Front end of a servo motor: it bolts to the machine and carries the front bearing. 10,000 a year. Datum: flange face, z rearward, x and y from the axis.
- Machine: 80 j6 spigot, 3 mm high; four 7 mm holes on a 100 mm circle.
- Attachments: four M4 threads on a 66 mm circle in the spigot's face; 50 mm recess from there to z = 12.
- Shaft seal 20 x 40 x 7 at z = 12, pressed in from the front.
- Bearing 42 x 12 at z = 23 to 35, floating on a 2 mm high wave spring in front of it, 120 N.
- The stator meets it at z = 49: 84 mm spigot, 6 mm long, with O-ring; winding head forward to z = 41.
- Four M4 tie screws at (±23.3, ±39.4), tips at z = 30, up to 4.2 kN each.
- Rating label, 33 mm wide, on the flat +y side from z = 39.5 rearward, across the joint to the stator.
- Loads: 610 N radial at the bearing, 15 Nm about the axis.
- Splash water outside; at most 89 mm wide, the motor's frame size.

The part joins a flange, a bearing hub and a hollow shell, with accurate seats on both sides. At 10,000 a year a die casting in A380 forms all three, and 0.5 mm of stock is turned off where seats and joint faces need it.

- A pocket round the hub keeps walls even. Eight ribs, 4.6 mm thick at the root, tie hub to shell and carry the 610 N.
- The hub keeps about 5 mm of wall round the bearing. A 2 mm web between seal and bearing backs the spring.
- The four M4 holes are blind and end in bosses inside the pocket, so water can't pass along their threads.
- Each tie hole is 4.5 mm clear for its first 10 mm. Its thread starts at z = 39, beyond the register socket, where only 1.5 mm of wall separates hole and socket. The screw then engages 9 mm of thread, over twice its diameter.
- Small cored leads start the drilled holes.

The part in build123d (millimetres):

```python
"""Front shield."""

import math
from functools import cache
from build123d import *

HALF = 44.5  # half the frame size, and the height of the axis
STATOR_AT = 49
LOBE_OUT, LOBE_ALONG = 39, 23  # centres of the eight lobes
BULGE_HALF = 16  # the sides' bulge is measured this far from their middle
STATOR_HALF, FRONT_HALF = 43.5, 44.1
SLIM = dict(corner=0.5, bulge=1.2, pad_r=None)  # section of front shield and stator housing
FLUTES, FLUTE_R = (-22.5, -19.5, 19.5, 22.5), 0.5  # fine grooves beside the label
STOCK = 0.5  # left on cast faces that are machined
TIE_ALONG, TIE_OUT = 23.3, 39.4  # outboard in their lobes, for 1.5 of wall to the sockets
TIES = [(i * TIE_ALONG, j * TIE_OUT) for j in (1, -1) for i in (1, -1)]
TIE_D = 4
TIE_HOLE, TIE_LEAD, TIE_THREAD = 4.5, 10, 10.5  # clearance, its depth in the front shield, and the thread beyond
TIE_CORE = (1.95, 1.6, 10)  # root radius, tip radius and depth of the cored lead before each tie hole
REGISTER_D = 84
SOCKET_L = 6.5
LEAD = 0.5  # lead-in chamfers
FLANGE_T, FLANGE_CORNER_D = 8, 120
SPIGOT_D, SPIGOT_H = 80, 3  # j6
MOUNT_PCD, MOUNT_HOLE = 100, 7  # for ISO 4762 M6 screws on ISO 7092 washers, 11 across
RECESS_D, RECESS_CHAMFER = 50, 1.5
FACE_PCD, FACE_SCREW, FACE_THREAD = 66, 4, 6
SEAL_AT, SEAL_D, SEAL_W = 12, 40, 7
WEB_D = 33
SPRING_AT = 21
FRONT_BEARING = (20, 42, 12)  # 6004
FRONT_HUB_AT = 36
PITCH = {3: 0.5, 4: 0.7, 5: 0.8}
UP = (Align.CENTER, Align.CENTER, Align.MIN)
DOWN = (Align.CENTER, Align.CENTER, Align.MAX)


def tan(degrees):
    return math.tan(math.radians(degrees))


def polar(r, degrees):
    return r * math.cos(math.radians(degrees)), r * math.sin(math.radians(degrees))


def circle_of(d, count, first=0):
    return [polar(d / 2, first + k * 360 / count) for k in range(count)]


MOUNT_HOLES, FACE_HOLES = (circle_of(d, 4, 45) for d in (MOUNT_PCD, FACE_PCD))


def profile(points, radius=0):
    """Half a section through the z axis, from (r, z) points; a third number rounds that corner."""
    with BuildSketch() as sketch:
        Polygon(*[p[:2] for p in points], align=None)
        for r, z, *own in points:
            if own or radius:
                fillet(sketch.vertices().sort_by_distance((r, z))[0], own[0] if own else radius)
    return Plane.XZ * sketch.sketch


def bulge_radius(bulge):
    return (BULGE_HALF**2 + bulge**2) / (2 * bulge)


def section(half, corner, bulge, pad_r):
    """The body's outline: a round core, three bulged sides, a flat top, and two lobes on each."""
    lobe = half - LOBE_OUT
    flank, core = LOBE_ALONG + lobe, half + corner
    with BuildSketch() as side:
        with Locations((half - bulge_radius(bulge), 0)):
            Circle(bulge_radius(bulge))
        Rectangle(HALF + 1, 2 * LOBE_ALONG, align=(Align.MIN, Align.CENTER), mode=Mode.INTERSECT)
        Rectangle(LOBE_OUT, 2 * flank, align=(Align.MIN, Align.CENTER))
        with Locations((LOBE_OUT, LOBE_ALONG), (LOBE_OUT, -LOBE_ALONG)):
            Circle(lobe)
        fillet([v for v in side.vertices() if v.X > LOBE_OUT + 0.1 and 1 < abs(v.Y) < LOBE_ALONG], 3)
    with BuildSketch() as outline:
        Circle(core)
        Rectangle(2 * LOBE_OUT - 2, 2 * LOBE_OUT - 2, mode=Mode.INTERSECT)
        with PolarLocations(0, 3, 180, 270):
            add(side.sketch)
        with Locations((0, half / 2)):
            RectangleRounded(2 * flank, half, pad_r or lobe)
        fillet([v for v in outline.vertices()
                if abs(math.hypot(v.X, v.Y) - core) < 0.01 and abs(min(abs(v.X), abs(v.Y)) - flank) < 0.01], 1.5)
    return outline.sketch


def barrel(style, *stations):
    """The outer body through (z, half width) stations."""
    return loft([Pos(0, 0, z) * section(half, **style) for z, half in stations], ruled=True, mode=Mode.PRIVATE)


def front_half(z):
    return FRONT_HALF + (STATOR_HALF - FRONT_HALF) * (z - FLANGE_T) / (STATOR_AT - FLANGE_T)


def drill_depth(d, thread):
    """Depth of the full diameter under a thread of that length."""
    return thread + 3 * PITCH[d]


@cache
def tapped(d, thread):
    """A blind tapped hole from z = 0 downward."""
    core, deep = (d - PITCH[d]) / 2, drill_depth(d, thread)
    with BuildPart() as hole:
        revolve(profile([(0, 0), (d / 2, 0), (d / 2, -thread), (core, -thread), (core, -deep), (0, -deep - core / tan(70))]), Axis.Z)
    return hole.part


def cored_lead(root, tip, depth):
    """The short pin that starts a drilled hole in a casting, from z = 0 upward."""
    with BuildPart() as pin:
        Cone(root, tip, depth, align=UP)
    return pin.part


def socket(z, way):
    """(r, z) of a register's bore, from its mouth at z inward along way."""
    r = REGISTER_D / 2
    return [(r + 0.3, z), (r, z + way * 0.3), (r, z + way * SOCKET_L)]


def on(points, z):
    return Locations(*[(x, y, z) for x, y in points])


SPIGOT = [(SPIGOT_D / 2 - LEAD, -SPIGOT_H), (SPIGOT_D / 2, LEAD - SPIGOT_H), (SPIGOT_D / 2, 0), (FLANGE_CORNER_D / 2 + 1, 0)]
RECESS = [(RECESS_D / 2 + RECESS_CHAMFER, -SPIGOT_H), (RECESS_D / 2, RECESS_CHAMFER - SPIGOT_H), (RECESS_D / 2, SEAL_AT),
          (SEAL_D / 2 + LEAD, SEAL_AT), (SEAL_D / 2, SEAL_AT + LEAD), (SEAL_D / 2, SEAL_AT + SEAL_W),
          (WEB_D / 2, SEAL_AT + SEAL_W), (WEB_D / 2, SPRING_AT)]
FRONT_SEAT = [(FRONT_BEARING[1] / 2 + LEAD, FRONT_HUB_AT), (FRONT_BEARING[1] / 2, FRONT_HUB_AT - LEAD), (FRONT_BEARING[1] / 2, SPRING_AT)]


@cache
def front_shield_casting():
    back, floor = STATOR_AT + STOCK, STATOR_AT - SOCKET_L + STOCK
    with BuildPart() as pocket:  # the hollow round the hub, with eight ribs and four bosses
        revolve(profile([(0, back), (41.7, back), (41.4, floor), (40.5, floor), (40.4, 40.3), (39.4, 39), (38.4, 2.5, 1.5), (29.8, 2.5, 1.5),
                         (29.3, 14, 2), (26.7, 17, 2), (26.1, FRONT_HUB_AT), (0, FRONT_HUB_AT)]), Axis.Z)
        with on(circle_of(70.4, 4, 32) + circle_of(70.4, 4, 58), 2.5):  # a flute thins the wall behind each lobe
            Cone(6.1, 6.6, back - 2.5, align=UP)
        with BuildSketch(Plane.XY.offset(2)):
            with PolarLocations(FACE_PCD / 2, 8):
                Rectangle(20, 4.6)
        extrude(amount=31, taper=1.7, mode=Mode.SUBTRACT)
        with on(FACE_HOLES, 2):
            Cone(4.2, 3.7, 7, align=UP, mode=Mode.SUBTRACT)
    with BuildPart() as casting:
        with BuildSketch(Plane.XY.offset(FLANGE_T)):
            Rectangle(2 * HALF, 2 * HALF)
            Circle(FLANGE_CORNER_D / 2, mode=Mode.INTERSECT)
        extrude(amount=-FLANGE_T - STOCK, taper=1.7)
        add(barrel(SLIM, (FLANGE_T, FRONT_HALF), (back, front_half(back))))
        with Locations((0, 0, -STOCK)):
            Cone(SPIGOT_D / 2 + 0.4, SPIGOT_D / 2 + 0.6, SPIGOT_H, align=DOWN)
        add(pocket.part, mode=Mode.SUBTRACT)
        revolve(profile([(0, -4), (24.7, -4), (24.1, 11.5, 0.8), (19.7, 11.5), (19.3, 18.5, 0.8), (16.1, 18.5), (16, 20), (16.1, 21.5),
                         (20.1, 21.5, 0.8), (20.7, 37), (0, 37)]), Axis.Z, mode=Mode.SUBTRACT)
        with on(TIES, back):
            add(cored_lead(*TIE_CORE), rotation=(180, 0, 0), mode=Mode.SUBTRACT)
        with on(MOUNT_HOLES, -STOCK):
            Cone(3.3, 2.8, FLANGE_T + STOCK, align=UP, mode=Mode.SUBTRACT)
        with on(FACE_HOLES, -SPIGOT_H - STOCK):
            Cone(1.55, 1.25, 8, align=UP, mode=Mode.SUBTRACT)
        for x in FLUTES:
            root, tip = Vector(x, FRONT_HALF, FLANGE_T), Vector(x, front_half(back), back)
            with BuildSketch(Plane.XY.offset(FLANGE_T)):
                with Locations((x, FRONT_HALF)):
                    Circle(FLUTE_R)
            extrude(amount=(tip - root).length + 1, dir=tip - root, mode=Mode.SUBTRACT)
    return casting.part


with BuildPart() as shield:
    add(front_shield_casting())
    revolve(profile([(0, -5), (SPIGOT[-1][0], -5), *SPIGOT[::-1], *RECESS, *FRONT_SEAT[::-1], (0, FRONT_HUB_AT)]), Axis.Z, mode=Mode.SUBTRACT)
    revolve(profile([(0, STATOR_AT + 2), (60, STATOR_AT + 2), (60, STATOR_AT), *socket(STATOR_AT, -1), (0, STATOR_AT - SOCKET_L)]),
            Axis.Z, mode=Mode.SUBTRACT)
    with on(MOUNT_HOLES, 0):
        Cylinder(MOUNT_HOLE / 2, FLANGE_T, align=UP, mode=Mode.SUBTRACT)
    with on(FACE_HOLES, -SPIGOT_H):
        add(tapped(FACE_SCREW, FACE_THREAD), rotation=(180, 0, 0), mode=Mode.SUBTRACT)
    with on(TIES, STATOR_AT):
        add(tapped(TIE_D, TIE_LEAD + TIE_THREAD), mode=Mode.SUBTRACT)
        Cylinder(TIE_HOLE / 2, TIE_LEAD, align=DOWN, mode=Mode.SUBTRACT)

result = shield.part
```
